- Cushions the waist in the belt of a walking exoskeleton. The other pad layers copy its outline.
- Datum: the spine, at the height of the hip axis as measured square to the belt. The belt is worn tipped up 5° toward the front, so the datum itself lies about 10 mm below the axis.
- Outside it lies a stiff sheet. From the spine each way its inner face runs 5 mm straight, R97.5 through 23°, 28 straight, R37.5 through 32°, 53 straight, R72.5 through 75°, 23 straight, R42.5 through 38°, and about 2 straight. The pad may run on past that by up to 40 mm.
- Webbing 38 mm wide crosses outside, its middle 47 mm up, and is sewn on at the spine and by a bar tack on each side, about 250 mm round from there.
- Woven tape is folded over the whole edge and sewn, covering 5.5 mm of each face.
- Height available: 15 mm below the datum to 95 above.
- The wearer sits with thighs raised to 105°.
- Each hip pushes about 25 N up and down at every stride. Sweat.
- 10,000 a year, sewn flat.

The sewing room works flat, so this is a flat blank of soft foam, cut on a steel-rule die and bent to the waist only after the pad is sewn. I choose 5 mm: enough to spread the webbing's edge and the stitching, and still thin enough to follow the R37.5 bend.

The pad is 77 mm high at the spine, where the webbing is sewn on. There it reaches 5 mm below the datum. Toward the sides the lower edge climbs to 22 mm above it, so that a raised thigh pushes the belt up less when the wearer sits. The upper edge rises too, from 72 to 85 mm, which wins back part of the height lost below.

The thigh is not cleared, though. The top of a level thigh lies about 60 mm above the hip axis. Raised to 105°, the thigh slopes up by 15°, and at the pad's front end, 85 mm ahead of the axis, its top lies at about 85: 60 / cos 15° + 85 × tan 15°. The pad's lower edge lies there at about 29: 22, and 7 from the belt's tilt. So the thigh still meets the lowest 55 mm or so of the pad and pushes the belt up. The edge can climb no further under this webbing, as the tape covers the pad up to 27.5 mm and the webbing begins at 28. Before the die is made, webbing and pad must move up by about 55 mm in front. That takes the pad's top to about 140 mm, 45 over the height available, so the belt's layout must be changed first.

Both ends are half rounds of R31. Folded tape runs round such an end in one pass, where a square corner would need a cut and a tuck.

The part in build123d (millimetres):

```python
"""Belt foam, drawn bent as it is worn.

The origin is midway between the hips, on the hip axis; y runs back, and z up, square to the belt.
The spine is at x = 0, where the foam's outer face lies at y = 113.5.
"""

import math
from build123d import *

LEFT = 1
HIP_X = 169
POD_YAW = 6  # degrees by which the pods, the spring housings on the hips, toe out
BRACKET_CORNER = (-8, -1)
FRONT_ARM, REAR_ARM = 46, 29  # of the bracket, a V in plan that holds a pod to the belt: degrees inward from the pod's plane
PAD_DEPTH = 15
PAD_TIP, PAD_TIP_ANGLE = (41, -91), 12
PAD_REAR_RUN, PAD_QUARTER_ANGLE, PAD_BACK_Y = 122, 67, 116
PAD_RADII = (45, 75, 40, 100)  # front, side, rear, back
PAD_END_R, PAD_END_HEIGHT = 31, 52
PAD_TOP = [(0, 72), (0.3, 72), (0.7, 85), (1, PAD_END_HEIGHT + PAD_END_R)]  # share of the way from the back to the round end, height
PAD_BOTTOM = [(0, -5), (0.56, 22), (1, PAD_END_HEIGHT - PAD_END_R)]
FACE_T = 1
STIFFENER_T = 1.5
FOAM_T = 5


def sin(degrees):
    return math.sin(math.radians(degrees))


def cos(degrees):
    return math.cos(math.radians(degrees))


def tan(degrees):
    return math.tan(math.radians(degrees))


def polar(length, degrees):
    return Vector(length * cos(degrees), length * sin(degrees))


def bearing(way):
    return math.degrees(math.atan2(way.Y, way.X))


def meet(a, a_heading, b, b_heading):
    """Where two lines cross."""
    return a + polar((b - a).cross(polar(1, b_heading)).Z / sin(b_heading - a_heading), a_heading)


def eased(rows, share):
    """The height at that share of the way, on a gentle curve through the rows."""
    for (a, low), (b, high) in zip(rows, rows[1:]):
        if share <= b:
            return low + (high - low) * (1 - cos(180 * (share - a) / (b - a))) / 2
    return rows[-1][1]


class Course:
    """A line in plan: straights (a length) and arcs (radius, degrees; positive turns left)."""

    def __init__(self, start, heading, moves):
        self.start, self.heading, self.moves = start, heading, moves
        self.lengths = [m[0] * math.radians(abs(m[1])) if isinstance(m, tuple) else m for m in moves]
        self.length = sum(self.lengths)

    @classmethod
    def through(cls, corners, radii):
        """From the first corner to the last, with a radius at each one between."""
        ways = [b - a for a, b in zip(corners, corners[1:])]
        turns = [(bearing(b) - bearing(a) + 180) % 360 - 180 for a, b in zip(ways, ways[1:])]
        cuts = [0, *(r * tan(abs(turn) / 2) for r, turn in zip(radii, turns)), 0]
        moves = [ways[0].length - cuts[1]]
        for k, arc in enumerate(zip(radii, turns), 1):
            moves += [arc, ways[k].length - cuts[k] - cuts[k + 1]]
        return cls(corners[0], bearing(ways[0]), moves)

    def at(self, run, aside=0):
        """The point so far along and so far to the left, and the heading there."""
        point, heading = self.start, self.heading
        for move, length in zip(self.moves, self.lengths):
            step = min(run, length)
            if isinstance(move, tuple):
                turn = move[1] * step / length
                point, heading = point + polar(2 * move[0] * sin(abs(turn) / 2), heading + turn / 2), heading + turn
            else:
                point += polar(step, heading)
            run -= step
        return point + polar(aside, heading + 90), heading

    def edges(self, aside=0):
        edges, run = [], 0
        for move, length in zip(self.moves, self.lengths):
            a, middle, b = (self.at(run + length * share, aside)[0] for share in (0, 0.5, 1))
            edges.append(Edge.make_three_point_arc(a, middle, b) if isinstance(move, tuple) else Edge.make_line(a, b))
            run += length
        return edges

    def ribbon(self, right, left):
        """The face between two lines beside the course."""
        ends = [Edge.make_line(self.at(run, right)[0], self.at(run, left)[0]) for run in (0, self.length)]
        face = Face(Wire(self.edges(right) + self.edges(left) + ends))
        return face if face.normal_at().Z > 0 else -face

    def across(self, run):
        """The upright plane across the course: x to the left, y up."""
        point, heading = self.at(run)
        return Plane(point, x_dir=polar(1, heading + 90), z_dir=polar(1, heading))


def hip_plane(side):
    return Plane((side * HIP_X, 0, 0), x_dir=(-side * sin(POD_YAW), cos(POD_YAW), 0), z_dir=(side * cos(POD_YAW), sin(POD_YAW), 0))


FRONT_HEADING, REAR_HEADING = 90 - FRONT_ARM + POD_YAW, 90 + REAR_ARM + POD_YAW  # in the belt's plan, going back along the left side
QUARTER_HEADING = 90 + PAD_QUARTER_ANGLE


def under_corner(depth):
    """The corner of a line that runs so deep under the left bracket's V."""
    corner = hip_plane(LEFT).from_local_coords((BRACKET_CORNER[0], 0, BRACKET_CORNER[1]))
    return meet(corner + polar(depth, FRONT_HEADING + 90), FRONT_HEADING, corner + polar(depth, REAR_HEADING + 90), REAR_HEADING)


def pad_corners():
    """The pad's outer face on the left, from the middle of its round end to the back."""
    side, end = under_corner(PAD_DEPTH), Vector(*PAD_TIP) + polar(PAD_END_R, PAD_TIP_ANGLE)
    rear = side + polar(PAD_REAR_RUN, REAR_HEADING)
    return [end, meet(end, PAD_TIP_ANGLE, side, FRONT_HEADING), side, rear, meet(rear, QUARTER_HEADING, Vector(0, PAD_BACK_Y), 180)]


PAD_COURSE = Course.through(pad_corners() + [Vector(-p.X, p.Y) for p in pad_corners()[::-1]], PAD_RADII + PAD_RADII[::-1])


def heights(course, run, bottom, top):
    share = abs(2 * run / course.length - 1)
    return eased(bottom, share), eased(top, share)


def stations(course, count=60):
    return [course.length * k / count for k in range(count + 1)]


def cut_to_heights(course, bottom, top, right, left):
    """All that lies between a soft band's lower and upper edge, a little beyond its faces."""
    wires = []
    for run in stations(course):
        low, high = heights(course, run, bottom, top)
        plane = course.across(run).offset({0: -1, course.length: 1}.get(run, 0))
        wires.append(Wire.make_polygon([plane.from_local_coords(p) for p in ((right - 1, low), (left + 1, low), (left + 1, high), (right - 1, high))]))
    return Solid.make_loft(wires)


depth = FACE_T + STIFFENER_T
thickness = FOAM_T

with BuildPart() as layer:
    extrude(Pos(0, 0, -PAD_END_R) * PAD_COURSE.ribbon(depth, depth + thickness), 5 * PAD_END_R)
    add(cut_to_heights(PAD_COURSE, PAD_BOTTOM, PAD_TOP, depth, depth + thickness), mode=Mode.INTERSECT)
    for run, out in ((0, -1), (PAD_COURSE.length, 1)):  # the round ends
        point, heading = PAD_COURSE.at(run, depth)
        with BuildSketch(Plane(point + Vector(0, 0, PAD_END_HEIGHT), x_dir=polar(out, heading), z_dir=polar(1, heading + 90))):
            Circle(PAD_END_R)
            Rectangle(2 * PAD_END_R, 3 * PAD_END_R, align=(Align.MIN, Align.CENTER), mode=Mode.INTERSECT)
        extrude(amount=thickness)

result = layer.part
```
